- Roof and walls that steer fan air over a 2U server board; 60,000 a year; 50 °C; UL 94 V-0.
- Datum: board's left front corner; x right, y rear, z up (mm).
- Room: x −2 to 370, y −2 to 394, lid z 77.5.
- Heat sinks, 48 high: x 212–292; behind y 228, x 257–337. Memory, 34.5 high: x 145–205; behind y 212, x 234–252, 343–363. Other parts: 8, but bare board at x 0–75, 363–370, 205–233 behind y 197.
- Wall pins Ø4, tops z 36: left y 39; right y 39 (boss from x 367), 368. Upright pin Ø2.5: (54.5, 166).
- Card underside: z 60.5, x 219–330.
- Two card holders, 30 N each, at z 43, Ø5 spigots at (334, 68.5), (345, 225). From each spigot: tongue 3.4×1.8 at (6.4, −23.4); hooks 5.3×2.2, outer faces (−0.5, 7.3), (13.5, 7.3), (13.5, −24.5); release tab stops 22.5 above seat at (6.3, −17).

Tall sinks beside low memory call for a stepped roof. Its undersides at z 50.8 and 36.8 leave 2.8 and 2.3 mm. Injection moulding in PC-ABS V0 makes roof, ribs and dividers in one piece, with a 2.2 mm wall. Everything opens along z: skirts have 1° of draft, ribs 0.6°, and the ramp's windows need no slides.

Dividers stop at z 10, over the 8 mm parts. The pin notches narrow from 11 to 4.7 mm and are 36 mm high, so the pins guide the shroud before its inner skirt reaches the modules.

Each holder seat has a 5.1 mm hole and a 3.6 × 2.0 mm slot, which locate spigot and tongue closely. The hook slots are 3.3 mm deep and leave 1.0 mm behind a hook for it to bend. An L-shaped post 22.5 mm tall stops the release tab. A hollow guide, 9 × 24 mm at deck height, rises to z 60.5 and bears the card's left edge.

The model, in CadQuery:

```python
"""Shroud."""

from math import cos, hypot, radians, tan
import cadquery as cq

WALL, DRAFT, RIB_DRAFT, EDGE_R, ROOT_R = 2.2, 1, 0.6, 2, 1
WIDTH, LENGTH = 368, 392
LIP_Z, FENCE_Z, TOWER_Z, DECK_Z, SEAT_Z = 77, 61, 60, 53, 43
CARD_Z = 60.5
DIMM_Z = 39  # roof over DIMMs of 133.35 x 31.25, which stand 34.5 high
LIP_Y, RAMP_Y, WING_Y, REAR_Y = 20, 93, 198, 346
WING_X, DECK_X, SHELF_X, REAR_DECK_X, TOWER_X, RIGHT_X = 60, 208, 228, 253, 328, 341
WING_BENDS, SHELF_RAMP, TOWER_RAMP = (55, 146), (216, 294), (349, 373)  # from y, to y
RIGHT_DROP, SEAT_DROP = (183, 197), (242, 246)
SHOULDER = [(SHELF_X, 212), (222, 207), (DECK_X, 202)]
CABLE_NOTCH = [(146, 0), (151, 4), (170, 4), (175, 0)]
CHANNEL_X, CHANNEL_Y = 365.5, (34, 44)  # dent in the right skirt, round a chassis pin
POCKET = [(315, 42.5), (357, 42.5), (357, 77), (329, 77), (329, 72.5), (315, 72.5)]
TROUGHS = [(75, 82, 63), (152, 169, 65.5), (236, 243, 63)]  # left, right, floor
WINDOWS = [((47, 36), 50, 23, 5), ((119, 36), 50, 23, 5), ((286, 31.5), 25, 17, 1.5)]  # centre, width, depth, radius
LUG_AT, LUG_W, LUG_HOLE = (54.5, 166), 9, 3
TOWER_HOLE_AT, TOWER_HOLE = (340, 387), 4.5
RIB, FENCE = 1.1, 1.9  # ribs at their tips; fence along x at deck height
RIDGE = [(81.5, 50), (141, 186), (141, WING_Y - WALL)]
BAFFLE = [(188, LIP_Y - WALL), (188, 145), (DECK_X + 1, 145)]
GUIDE_AT, GUIDE, GUIDE_WALL = (218.5, 80), (9, 24), 1.3  # the card lies on it
RAMP_RIBS, RAMP_RIB_L = (234.5, 244), 9
DIMPLES = [(61, 15, LIP_Z), (344, 9, LIP_Z), (126, 132, DIMM_Z), (258.5, 251, DECK_Z)]
DIMPLE_D, DIMPLE_H, GATE_D = 5.5, 0.4, 3
SINK_X, SINK_Y = 296, 226  # right wall of the front heat sink's lane, and where its centre line ends, 2 before the rear sink
INNER_SKIRT_X, INNER_SKIRT = 231.5, 1.4  # closes the rear left memory lane from under its shelf, and bears the middle of the roof
DIVIDER_Z = 10  # the walls between the lanes pass over chokes and capacitors
NOTCHES, NOTCH_W, NOTCH_H = [(0, 39), (CHANNEL_X, 39), (WIDTH, 368)], 11, 36  # meet their chassis pins above the DIMMs, and rest on them
PIVOTS = [(334, 68.5), (345, 225)]
PAST, PLAY = 20, 0.1  # how far cuts run out; clearance a side
HOLDER_H = 33
SILL_H = 19
RIGHT = 21
FRONT = -24.2
BACK = 7
LEAF = 1.9
BOLT_Z = (24.2, 27)
PRESS = 7  # degrees that the release tab gives
POST = [(6.3, -20), (6.3, -14.4), (14, -14.4)]  # rib on the seat that ends the tab's travel
LEG_X = (-0.5, 13.5)
LEG_W = 5.6
CATCH_L = 3.3
SPIGOT_D = 5
TONGUE_X = (4.6, 8.2)
PAD_Z = HOLDER_H - WALL
LEAF_X = RIGHT - WALL + LEAF / 2
POST_H = SILL_H + (BOLT_Z[0] - SILL_H) / cos(radians(PRESS)) - (LEAF_X - POST[0][0] + RIB / 2) * tan(radians(PRESS))
LEAN = PAD_Z * tan(radians(RIB_DRAFT))
LEGS = [(LEG_X[1], FRONT - LEAN, -1), *((x, BACK + LEAN, 1) for x in LEG_X)]  # x, outer face at the seat, the way the barb points
TONGUE = (*TONGUE_X, FRONT - LEAN + PLAY, FRONT - LEAN + WALL - PLAY)  # its hole in the seat


def rect(x0, x1, y0, y1):
    return [(x0, y0), (x1, y0), (x1, y1), (x0, y1)]


def ramp(z):
    """The point (y, z) at which the inlet ramp has fallen to the height z."""
    return LIP_Y + (RAMP_Y - LIP_Y) * (LIP_Z - z) / (LIP_Z - DIMM_Z), z


def spread(points, amount):
    """The counter-clockwise polygon points with every side moved out by amount, and sharp corners."""
    moved = []
    for (x0, y0), (x, y), (x1, y1) in zip(points[-1:] + points[:-1], points, points[1:] + points[:1]):
        a, b = hypot(x - x0, y - y0), hypot(x1 - x, y1 - y)
        ax, ay = (y - y0) / a, (x0 - x) / a
        bx, by = (y1 - y) / b, (x - x1) / b
        k = amount / (1 + ax * bx + ay * by)
        moved.append((x + k * (ax + bx), y + k * (ay + by)))
    return moved


def frustum(bottom, top, z0, z1):
    """The flat-sided solid between the polygon bottom at z0 and the polygon top at z1."""
    low = [cq.Vector(x, y, z0) for x, y in bottom]
    high = [cq.Vector(x, y, z1) for x, y in top]
    sides = [[low[i - 1], low[i], high[i], high[i - 1]] for i in range(len(low))]
    faces = [cq.Face.makeFromWires(cq.Wire.makePolygon(loop, close=True)) for loop in (low, high, *sides)]
    return cq.Solid.makeSolid(cq.Shell.makeShell(faces))


def drafted(plan, start, end, angle, true_at, grow=0):
    """A prism on the polygon plan that narrows from start to end by angle, and has its drawn size at true_at."""
    bottom, top = (spread(plan, grow + (true_at - z) * tan(radians(angle))) for z in (start, end))
    return cq.Workplane(obj=frustum(bottom, top, start, end))


def band(start, end, half):
    """The rectangle from start to end that reaches half to either side."""
    (x0, y0), (x1, y1) = start, end
    length = hypot(x1 - x0, y1 - y0)
    u, v = half * (y1 - y0) / length, half * (x0 - x1) / length
    return [(x0 + u, y0 + v), (x1 + u, y1 + v), (x1 - u, y1 - v), (x0 - u, y0 - v)]


def rib(path, thickness, tip, root):
    """A round-ended rib along path, thickening from the height of its tip to that of its root."""
    root_half = thickness / 2 + abs(tip - root) * tan(radians(RIB_DRAFT))
    (z0, half0), (z1, half1) = sorted([(tip, thickness / 2), (root, root_half)])
    parts = [frustum(band(a, b, half0), band(a, b, half1), z0, z1) for a, b in zip(path, path[1:])]
    for x, y in path:
        parts.append(cq.Solid.makeCone(half0, half1, z1 - z0, cq.Vector(x, y, z0), cq.Vector(0, 0, 1)))
    return cq.Workplane(obj=parts[0].fuse(*parts[1:]).clean())


def above(plan, roof, grow):
    """The room inside plan that lies over the roof line (y, z), made larger all round by grow."""
    front, rear, top = -PAST, LENGTH + PAST, LIP_Z + PAST
    profile = [(front, roof[0][1]), *roof, (rear, roof[-1][1]), (rear, top), (front, top)]
    room = cq.Workplane("YZ").polyline(spread(profile, grow)).close().extrude(WIDTH + PAST, both=True)
    return room.intersect(drafted(plan, 0, top, -DRAFT, DECK_Z, grow))


def along_roof(edge):
    """The edges of steps and troughs that run with the air and are blended."""
    # The fence, the pocket and the deck's right step keep sharp edges
    if edge.geomType() != "LINE":
        return False
    way, at = edge.tangentAt(0), edge.Center()
    if abs(way.y) < 0.6 or at.z < DIMM_Z - 2 * WALL:
        return False
    return at.x > CHANNEL_X - WALL - 1 or abs(way.x) < 0.05 and WING_X + 2 * WALL < at.x < POCKET[0][0] - 2 * WALL and abs(at.x - SHELF_X) > WALL


def is_interior(body, edge):
    """Whether edge lies in an inner corner, where three of the four quarters round it are solid."""
    solid, at = body.solids().val(), edge.Center()
    quarters = [cq.Vector(x, 0, z) for x in (-0.1, 0.1) for z in (-0.1, 0.1)]
    return sum(solid.isInside(at + quarter) for quarter in quarters) == 3


def duct(inset=0):
    """The shroud as a solid block; with inset, the air space under its wall."""
    (x, y), r = LUG_AT, LUG_W / 2
    lug = [(WING_X, y + r + 1.5), (x - r, y + r - 1), (x - r, y - r + 1), (WING_X, y - r - 1.5)]
    flank = [(WING_X, WING_BENDS[1]), (0, WING_BENDS[0])]
    channel = [(WIDTH, CHANNEL_Y[0] - 3), *((CHANNEL_X, v) for v in CHANNEL_Y), (WIDTH, CHANNEL_Y[1] + 3)]
    outline = [(0, 0), *CABLE_NOTCH, (WIDTH, 0), *channel, (WIDTH, LENGTH), (TOWER_X, LENGTH), (TOWER_X, REAR_Y),
               (SHELF_X, REAR_Y), *SHOULDER, (DECK_X, WING_Y), (WING_X, WING_Y), *lug, *flank]
    mouths = [(0, WIDTH, -PAST, LIP_Y), (WING_X, DECK_X + 1, WING_Y - PAST, WING_Y + 2 * WALL),
              (SHELF_X - 3 * WALL, WIDTH, SHOULDER[0][1] - WALL, LENGTH + PAST)]
    lip, tower, far = ramp(LIP_Z), (TOWER_RAMP[1], TOWER_Z), LENGTH + PAST
    wing = [(FENCE, -PAST), (DECK_X, -PAST), (DECK_X, far), *((u + FENCE, v) for u, v in [(WING_X, far), *flank])]
    right_shelf = [lip, *zip(RIGHT_DROP, (DECK_Z, SEAT_Z)), *zip(SEAT_DROP, (SEAT_Z, DIMM_Z)), (TOWER_RAMP[0], DIMM_Z), tower]
    roofs = [
        (rect(-PAST, DECK_X, -PAST, far), [lip, ramp(FENCE_Z)]),  # fence
        (wing, [lip, ramp(DIMM_Z)]),
        (rect(0, WING_X, y - LUG_W, far), [(0, DIMM_Z)]),  # lug
        (rect(DECK_X - PAST, RIGHT_X, -PAST, far), [lip, ramp(DECK_Z), (TOWER_RAMP[0], DECK_Z), tower]),  # deck
        (rect(DECK_X, REAR_DECK_X, WING_Y, far), [*zip(SHELF_RAMP, (DECK_Z, DIMM_Z))]),  # left shelf
        (rect(RIGHT_X, WIDTH + PAST, -PAST, far), right_shelf),
        (POCKET, [(0, SEAT_Z)]),
        *((rect(left, right, -PAST, RAMP_Y), [(0, floor)]) for left, right, floor in TROUGHS),
    ]
    block = drafted(outline, 0, LIP_Z - inset, DRAFT, DECK_Z, -inset)
    if inset:
        for mouth in mouths:
            block = block.union(drafted(rect(*mouth), 0, LIP_Z - inset, DRAFT, DECK_Z, -inset))
    for plan, roof in roofs:
        block = block.cut(above(plan, roof, inset))
    outer = [e for e in block.edges().vals() if along_roof(e) and not is_interior(block, e)]
    block = block.newObject(outer).fillet(ROOT_R if inset else EDGE_R)
    if not inset:
        inner = [e for e in block.edges().vals() if along_roof(e) and is_interior(block, e)]
        block = block.newObject(inner).fillet(ROOT_R)
    return block


# Lanes, from the left: supplies, front memory, front sink, fresh air for the rear sink; behind them memory, rear sink, memory.
# Three dividers carry on the deck's side walls, and the shoulder's wall joins the first of these to the inner skirt
dividers = [RIDGE, [(DECK_X + 1, RAMP_Y + WALL), (DECK_X + 1, WING_Y - 1)], [(SINK_X, RAMP_Y + WALL), (SINK_X, SINK_Y)],
            *([(x, SHELF_RAMP[0] + WALL), (x, REAR_Y - WALL)] for x in (REAR_DECK_X + 1, RIGHT_X - 1))]
air = duct(WALL)
for path in dividers:
    air = air.cut(rib(path, RIB, DIVIDER_Z, FENCE_Z))
x, y = SHOULDER[0]
air = air.cut(rib([(x - 0.5, y - 2), (INNER_SKIRT_X, y + 1.5), (INNER_SKIRT_X, REAR_Y - WALL)], INNER_SKIRT, 0, FENCE_Z))

shroud = duct()
shroud = shroud.union(rib(RIDGE, RIB, FENCE_Z, DIMM_Z - 1))
shroud = shroud.union(rib(BAFFLE, RIB, LIP_Z, DIMM_Z - 1))
for x in RAMP_RIBS:
    shroud = shroud.union(rib([(x, SHELF_RAMP[0] - WALL), (x, SHELF_RAMP[0] + RAMP_RIB_L)], RIB, DECK_Z, SEAT_Z))
for x, y in PIVOTS:
    shroud = shroud.union(rib(POST, RIB, POST_H, -1).translate((x, y, SEAT_Z)))
shroud = shroud.union(
    cq.Workplane("XY", origin=(*GUIDE_AT, DECK_Z)).rect(*GUIDE).extrude(CARD_Z - DECK_Z, taper=DRAFT)
)
shroud = shroud.cut(
    cq.Workplane("XY", origin=(*GUIDE_AT, CARD_Z))
    .rect(*(side - 2 * GUIDE_WALL for side in GUIDE))
    .extrude(DECK_Z - CARD_Z, taper=DRAFT)
)
shroud = shroud.cut(air)

for x, y in NOTCHES:
    half, slant = NOTCH_W / 2, NOTCH_H / tan(radians(85))
    shroud = shroud.cut(
        cq.Workplane("YZ", origin=(x, 0, 0))
        .polyline([(y - half, 0), (y + half, 0), (y + half - slant, NOTCH_H), (y - half + slant, NOTCH_H)])
        .close()
        .extrude(2 * WALL, both=True)
    )

for centre, width, depth, radius in WINDOWS:
    shroud = shroud.cut(
        cq.Workplane("XY", origin=(*centre, DIMM_Z - WALL))
        .rect(width, depth)
        .extrude(LIP_Z)
        .edges("|Z")
        .fillet(radius)
    )
for centre, hole in (TOWER_HOLE_AT, TOWER_HOLE), (LUG_AT, LUG_HOLE):
    shroud = shroud.cut(cq.Workplane("XY", origin=(*centre, DIMM_Z - WALL)).circle(hole / 2).extrude(LIP_Z))
for x, y in PIVOTS:  # holes for the holders' spigots, tongues and legs
    seat = (x, y, DIMM_Z - WALL)
    shroud = shroud.cut(cq.Workplane("XY", origin=seat).circle((SPIGOT_D + PLAY) / 2).extrude(LIP_Z))
    shroud = shroud.cut(cq.Workplane("XY", origin=seat).polyline(rect(*TONGUE)).close().extrude(LIP_Z))
    shroud = shroud.cut(
        cq.Workplane("XY", origin=seat)
        .pushPoints([(leg_x, face + way * (PLAY - CATCH_L / 2)) for leg_x, face, way in LEGS])
        .rect(LEG_W, CATCH_L)
        .extrude(LIP_Z)
    )

for at in DIMPLES:
    shroud = shroud.cut(
        cq.Workplane("XY", origin=at).circle(DIMPLE_D / 2).circle(GATE_D / 2).extrude(-DIMPLE_H)
    )

result = shroud
```
